Users wind a 60 minute clockwork timer on a lamp's control box with this knob, and read the time left from it. Distances are from the panel's outer face and the shaft's axis.

- Shaft: 6 mm, with a flat 1.5 mm from its axis; it ends 16.5 mm out. At zero the flat faces directly away from the zero mark.
- It turns through 300 degrees, wound by hand and driven back by the clockwork. The knob must not slip or rub on the panel.
- Two screw heads on the panel, 14 mm either side of the axis, 5.6 mm across and 2.4 high, should be hidden.
- Time marks start at a radius of 22 mm and must stay visible.
- It is pushed on last, from the front, with no access behind.
- Dry rooms, wiped with cleaner; 20,000 a year.

An ABS moulding suits a part that is handled, wiped and pushed on. Its disc is 36 mm across. That covers the screw heads, which reach out to 16.8 mm, and stops 4 mm short of the time marks. The disc's underside is 5.5 mm off the panel, 3.1 mm above the heads.

A bar across the disc gives the fingers something to turn. It is 13 mm wide at its root, and one end slopes down to the disc's edge as the pointer. The bar is hollow from below with walls of about 2 mm, and up to 3.3 mm at the pointer's slope, so its thick shape does not sink as it cools.

A central boss reaches down to 1 mm from the panel. Deep inside it is a D-shaped socket, 5.5 mm long, for a barbed spring clip. The clip grips the shaft's flat, so the knob needs no screw and the moulding no tight bore. The mould parts under the disc.

The model, in CadQuery:

```python
"""Timer knob. z = 0 is the boss's lower end, 1 mm out from the panel; the pointer is toward +x, opposite the shaft's flat."""

import math

import cadquery as cq

KNOB_D = 36
KNOB_H = 18
KNOB_SKIRT = 4.5
KNOB_SEAT = 10


def spin(corners):
    """Revolves corners (radius, height) about z."""
    return cq.Workplane("XZ").polyline(corners).close().revolve(360, (0, 0, 0), (0, 1, 0))


def knob_bar(low, top, inset):
    """The knob's grip, which slopes down to its pointer."""
    return (
        cq.Workplane("XY", origin=(0, 0, low))
        .slot2D(KNOB_D - 1 - 2.3 * inset, 13 - 2 * inset)
        .workplane(offset=top - low)
        .center(-3.5, 0)
        .slot2D(KNOB_D - 10 - 2.3 * inset, 11.5 - 2 * inset)
        .loft()
    )


def d_section(z, r, flat):
    y = math.sqrt(r**2 - flat**2)
    return (
        cq.Workplane("XY", origin=(0, 0, z))
        .moveTo(-flat, -y)
        .threePointArc((r, 0), (-flat, y))
        .close()
    )


knob = (
    spin([(0, KNOB_SKIRT), (KNOB_D / 2, KNOB_SKIRT), (KNOB_D / 2 - 0.2, 7), (0, 7)])
    .union(knob_bar(7, KNOB_H, 0))
    .faces(">Z")
    .edges()
    .fillet(2)
    .cut(knob_bar(KNOB_SKIRT, KNOB_H - 2, 2))
    .union(spin([(3.5, 0), (5, 0), (5.2, KNOB_H - 2), (0, KNOB_H - 2), (0, KNOB_SEAT), (3.35, KNOB_SEAT)]))
    .cut(d_section(KNOB_SEAT, 3.27, 1.8).extrude(5.5))  # seat for the spring of a 6 mm shaft with a flat
)

result = knob
```
